A spur gearbox swings a robot's track arms. This part is its removable wall. Datum: output shaft axis and the wall's inner face; x points to the countershaft.

- Output shaft at (0, 0): bush 55 mm outside, 20 long, 13 kN.
- Countershaft at (84, 0): drawn-cup needle bearing 47 × 20, up to 27 kN.
- Motor against the inner face at (124, 69.3): 90 mm body, 50 mm pilot, four M8 threads on a 38 mm radius at 15°, 105°, 195° and 285°.
- A fixed 30 mm rod at (158, −45) stops the gearbox turning: 9.1 kN, shared with the opposite wall.
- The opposite wall's pillars end at the inner face. M10 threads: (66, 46), (58, −52), (130, −12). Dowels, 8 mm: (48, 62), (110, −52).
- A gear of 62 mm radius turns round the countershaft, 21 mm from the inner face.
- Greased, inside the closed chassis; 100 a year.

The wall has to hold three gear axes true to each other and to the opposite wall. I laser-cut it from 20 mm 6061, which gives both bearings their full length and leaves 1 mm to the gear outside. On the needle bearing, 27 kN over 47 × 20 mm is 29 MPa.

The outline is a band drawn round the working points: 40 mm radius at the shaft, 25 at the rod and 52 at the motor. Bearing seats, pilot bore and dowel holes are made in one set-up on the mill. The dowel holes are then reamed through with the opposite wall screwed on over mandrels, so the two stay a set.

All seven screws are countersunk, since a raised head would strike the gear at five of them. The needle seat is 0.04 mm under size, because a drawn cup takes its shape from its housing. The rod passes through a slot 30.2 mm wide with 2 mm of travel toward the shaft. It takes the torque without forcing the distance between rod and shaft.

The part in FreeCAD (millimetres):

```python
"""Gear plate."""

import math
import FreeCAD as App
import Part
from FreeCAD import Vector

# module, pinion teeth, wheel teeth
FIRST_STAGE, LAST_STAGE = (2.5, 16, 48), (4, 12, 30)
AXLE_BUSH_D = 55
GEAR_WALL = 20
GEAR_MOTOR_UP = 60
NEEDLE_D = 47
GEAR_PILOT = 50
TORQUE_ROD_AT = (158, -45)
TORQUE_ROD_D = 30
CLEAR = {3: 3.4, 4: 4.5, 5: 5.5, 6: 6.6, 8: 9, 10: 11, 12: 13.5}
LEAD_IN = 0.5
PRESS = 0.02


def polar(r, angle):
    return r * math.cos(math.radians(angle)), r * math.sin(math.radians(angle))


def ring(r, count, start=0):
    return [polar(r, start + k * 360 / count) for k in range(count)]


def about(centre, points):
    return [(centre[0] + x, centre[1] + y) for x, y in points]


def centre_distance(stage):
    module, pinion, wheel = stage
    return module * (pinion + wheel) / 2


COUNTER_AT = (centre_distance(LAST_STAGE), 0)
GEAR_MOTOR_AT = about(COUNTER_AT, [polar(centre_distance(FIRST_STAGE), GEAR_MOTOR_UP)])[0]
GEAR_BOLTS = [(66, 46), (58, -52), (130, -12)]
GEAR_DOWELS = [(48, 62), (110, -52)]
GEAR_MOTOR_BOLTS = about(GEAR_MOTOR_AT, ring(38, 4, 45 + GEAR_MOTOR_UP))
DOWEL_D = 8


def seat(points, d, depth):
    """A bore with a lead-in chamfer."""
    tools = []
    for x, y in points:
        tools.append(Part.makeCylinder(d / 2, depth, Vector(x, y, 0)))
        tools.append(Part.makeCone(d / 2 + LEAD_IN, d / 2, LEAD_IN, Vector(x, y, 0)))
    return tools


def countersink(points, d, depth):
    """For an ISO 10642 head."""
    head = 0.62 * d
    tools = []
    for x, y in points:
        tools.append(Part.makeCylinder(CLEAR[d] / 2, depth, Vector(x, y, GEAR_WALL - depth)))
        tools.append(Part.makeCone(d / 2, 1.12 * d, head, Vector(x, y, GEAR_WALL - head)))
    return tools


def slot(at, angle, travel, width, depth):
    """Along the direction of that angle."""
    h, r = travel / 2, width / 2
    outline = Part.Wire([
        Part.LineSegment(Vector(-h, -r, 0), Vector(h, -r, 0)).toShape(),
        Part.Arc(Vector(h, -r, 0), Vector(h + r, 0, 0), Vector(h, r, 0)).toShape(),
        Part.LineSegment(Vector(h, r, 0), Vector(-h, r, 0)).toShape(),
        Part.Arc(Vector(-h, r, 0), Vector(-h - r, 0, 0), Vector(-h, -r, 0)).toShape(),
    ])
    tool = Part.Face(outline).extrude(Vector(0, 0, depth))
    tool.Placement = App.Placement(Vector(*at, 0), App.Rotation(Vector(0, 0, 1), angle))
    return [tool]


def tangents(circles):
    """For a band that runs anticlockwise round circles (x, y, r), its outward normal as it leaves each; a negative r presses on it from outside."""
    pairs = zip(circles, circles[1:] + circles[:1])
    return [math.degrees(math.atan2(b[1] - a[1], b[0] - a[0]) - math.acos((a[2] - b[2]) / math.dist(a[:2], b[:2]))) for a, b in pairs]


def band_face(circles):
    """The face inside that band."""
    normals, edges = tangents(circles), []

    def spot(circle, angle):
        x, y = polar(circle[2], angle)
        return Vector(circle[0] + x, circle[1] + y, 0)

    for k, circle in enumerate(circles):
        enter, leave = normals[k - 1], normals[k]
        sweep = (leave - enter) % 360 - (360 if circle[2] < 0 else 0)
        edges.append(Part.Arc(spot(circle, enter), spot(circle, enter + sweep / 2), spot(circle, leave)).toShape())
        edges.append(Part.LineSegment(spot(circle, leave), spot(circles[(k + 1) % len(circles)], leave)).toShape())
    return Part.Face(Part.Wire(edges))


GEAR_LOBES = [(0, 0, 40), (*GEAR_BOLTS[1], 16), (*TORQUE_ROD_AT, 25)]


def gear_seats():
    """In a wall whose inner face is at z = 0: the bush, the needle bearing, and the slot that rides on the torque rod."""
    tools = seat([(0, 0)], AXLE_BUSH_D, GEAR_WALL)
    tools += seat([COUNTER_AT], NEEDLE_D - 2 * PRESS, GEAR_WALL)  # R6, as a drawn cup wants in aluminium
    angle = math.degrees(math.atan2(TORQUE_ROD_AT[1], TORQUE_ROD_AT[0]))
    tools += slot(TORQUE_ROD_AT, angle, 2, TORQUE_ROD_D + 0.2, GEAR_WALL)
    return tools


plate = band_face(GEAR_LOBES + [(*GEAR_MOTOR_AT, 52)]).extrude(Vector(0, 0, GEAR_WALL))

tools = gear_seats()
tools += seat([GEAR_MOTOR_AT], GEAR_PILOT, GEAR_WALL)
tools += seat(GEAR_DOWELS, DOWEL_D, GEAR_WALL)
tools += countersink(GEAR_BOLTS, 10, GEAR_WALL)
tools += countersink(GEAR_MOTOR_BOLTS, 8, GEAR_WALL)
for tool in tools:
    plate = plate.cut(tool)

result = plate
Part.show(result)
```
